We need the right-hand side wall of a floor-standing press, 300 a year. It also carries: the press frame, with all that hangs on it, begins 719 mm above the hall floor and has no legs, so its weight goes down mainly through the two side walls. The machine weighs up to 130 kg.

Seen from the side, with y back from the cabinet's front and z from the hall floor, the body is a C:
- cabinet: z 125 to 820, from y 0
- column: from y 540
- head: z 1170 to 1517, from y 152; above z 1262 its front leans back 22.5 degrees under a 2 mm control panel that covers the wall's edge

Rear covers lie on the plane y 683.8. Their M4 screws stand 14 mm in from the wall's outer face, at z 156.5, 426.5, 696.5, 751, 891, 945.5, 1215.5 and 1485.5.

Warm air must leave near the top of the head, and card dust must stay out.

Half the machine's weight is 130 x 9.81 / 2 = 638 N. Spread over a wall 682 mm deep and 1.2 mm thick, that is 0.78 MPa. So thin a sheet buckles long before it yields: with its front edge welded to the cabinet's front and its rear edge folded, at about 4 x 0.9 x 210000 x (1.2 / 682)² = 2.3 MPa. That is three times the stress here, so ordinary skin sheet can carry the frame and no legs are needed inside.

The wall is one piece of DC01, cut to the C outline on a punching machine. The same machine forms the louvres with a stock tool, so no die has to be made. The sheet is then folded once, welded to the frame and powder coated with the body.

The fold is a 25 mm flange down the whole rear edge. It stiffens that edge and gives the covers their face at y 683.8. Eight 5.4 mm holes in it take press-in M4 nuts, since 1.2 mm of sheet holds less than two turns of thread.

Twelve louvres, 80 x 12 mm, are centred in two columns from z 1368 to 1478, where warm air gathers. They bulge 5 mm outward and open downward, so falling dust does not enter.

The part in FreeCAD (millimetres):

```python
"""Right side. Outer face on x = 0; y and z as in the machine."""

import math
import FreeCAD as App
import Part
from FreeCAD import Vector

WIDTH, DEPTH = 510, 685
SKIN, BEND_R = 1.2, 1.2  # sheet of the skin and its inner bend radius
Z_BASE = 125  # underside of the body
Z_DECK = 820  # top of the cabinet
Z_HEAD, Z_KNEE, Z_TOP = 1170, 1262, 1517  # underside of the head, foot of the panel, roof
Y_HEAD, Y_COLUMN = 152, 540
LEAN = 22.5  # of the panel, from upright
REAR_FLANGE = 25
LOUVRE_L, LOUVRE_W, LOUVRE_H = 80, 12, 5
LOUVRE_PITCH, LOUVRE_ROWS, LOUVRE_Z, LOUVRE_Y = 22, 6, 1368, (305, 545)
SIN, COS = math.sin(math.radians(LEAN)), math.cos(math.radians(LEAN))
Y_BACK = DEPTH - SKIN  # the face that the rear covers lie on
Y_END = Y_BACK - SKIN - BEND_R  # where floor and roof end, before the sides' bend
Y_TOP = Y_HEAD + (Z_TOP - Z_KNEE) * SIN / COS
COVER_H = 599
COVER_X = 241
SERVICE_H = 188
Z_SERVICE = (Z_BASE + Z_TOP) / 2
COVER_Z = [Z_SERVICE + s * (SERVICE_H / 2 + 1 + COVER_H / 2) for s in (-1, 1)]
COVER_HOLES = [(s * COVER_X, z) for z in (-270, 0, 270) for s in (-1, 1)]
SERVICE_HOLES = [(s * COVER_X, z) for z in (-70, 70) for s in (-1, 1)]
REAR_NUT_Z = sorted({z + v for z in COVER_Z for _, v in COVER_HOLES} | {Z_SERVICE + v for _, v in SERVICE_HOLES})
PANEL_T = 2
CLINCH = {4: (5.4, 7.9, 2), 5: (6.4, 8.7, 2), 6: (8.7, 11, 4)}  # hole, body, height


def polygon(points):
    return Part.Face(Part.makePolygon(points + points[:1]))


def rear_flange():
    """Bend and flange along the rear edge of the skin."""
    outer, inner = BEND_R + SKIN, BEND_R
    centre = Vector(-outer, Y_END, Z_BASE)
    diagonal = Vector(math.sqrt(0.5), math.sqrt(0.5), 0)
    a, b = centre + Vector(outer, 0, 0), centre + Vector(0, outer, 0)
    c, d = Vector(-REAR_FLANGE, Y_BACK, Z_BASE), Vector(-REAR_FLANGE, Y_BACK - SKIN, Z_BASE)
    e, f = centre + Vector(0, inner, 0), centre + Vector(inner, 0, 0)
    section = Part.Wire([
        Part.Arc(a, centre + diagonal * outer, b).toShape(),
        Part.makeLine(b, c),
        Part.makeLine(c, d),
        Part.makeLine(d, e),
        Part.Arc(e, centre + diagonal * inner, f).toShape(),
        Part.makeLine(f, a),
    ])
    return Part.Face(section).extrude(Vector(0, 0, Z_TOP - Z_BASE))


def pressed(part, form, at, t):
    """Raises a form from the outer face of a sheet of thickness t."""
    raised = [form.translated(Vector(0, y, z)) for y, z in at]
    hollows = [r.translated(Vector(-t, 0, 0)) for r in raised]
    return part.fuse(raised).cut(hollows)


def louvres(part, at, t=SKIN):
    """Hoods pressed out of the skin's outer face, open downward."""
    l, w, h = LOUVRE_L / 2, LOUVRE_W / 2, LOUVRE_H
    front = polygon([Vector(0, -l, -w), Vector(0, l, -w), Vector(h, l - h, -w), Vector(h, h - l, -w)])
    profile = polygon([Vector(0, -l, -w), Vector(h, -l, -w), Vector(0, -l, w)])
    hood = front.extrude(Vector(0, 0, LOUVRE_W)).common(profile.extrude(Vector(0, LOUVRE_L, 0)))
    return pressed(part, hood, at, t)


outline = [(0, Z_BASE), (Y_END, Z_BASE), (Y_END, Z_TOP), (Y_TOP + PANEL_T / COS, Z_TOP), (Y_HEAD + PANEL_T * COS, Z_KNEE - PANEL_T * SIN),
           (Y_HEAD, Z_KNEE - PANEL_T * SIN), (Y_HEAD, Z_HEAD), (Y_COLUMN, Z_HEAD), (Y_COLUMN, Z_DECK), (0, Z_DECK)]
side = polygon([Vector(0, y, z) for y, z in outline]).extrude(Vector(-SKIN, 0, 0))
side = side.fuse(rear_flange()).removeSplitter()
side = side.cut([Part.makeCylinder(CLINCH[4][0] / 2, 3 * SKIN, Vector(COVER_X - WIDTH / 2, Y_BACK - 2 * SKIN, z), Vector(0, 1, 0))
                 for z in REAR_NUT_Z])
side = louvres(side, [(y, LOUVRE_Z + k * LOUVRE_PITCH) for y in LOUVRE_Y for k in range(LOUVRE_ROWS)])

result = side.removeSplitter()
Part.show(result)
```
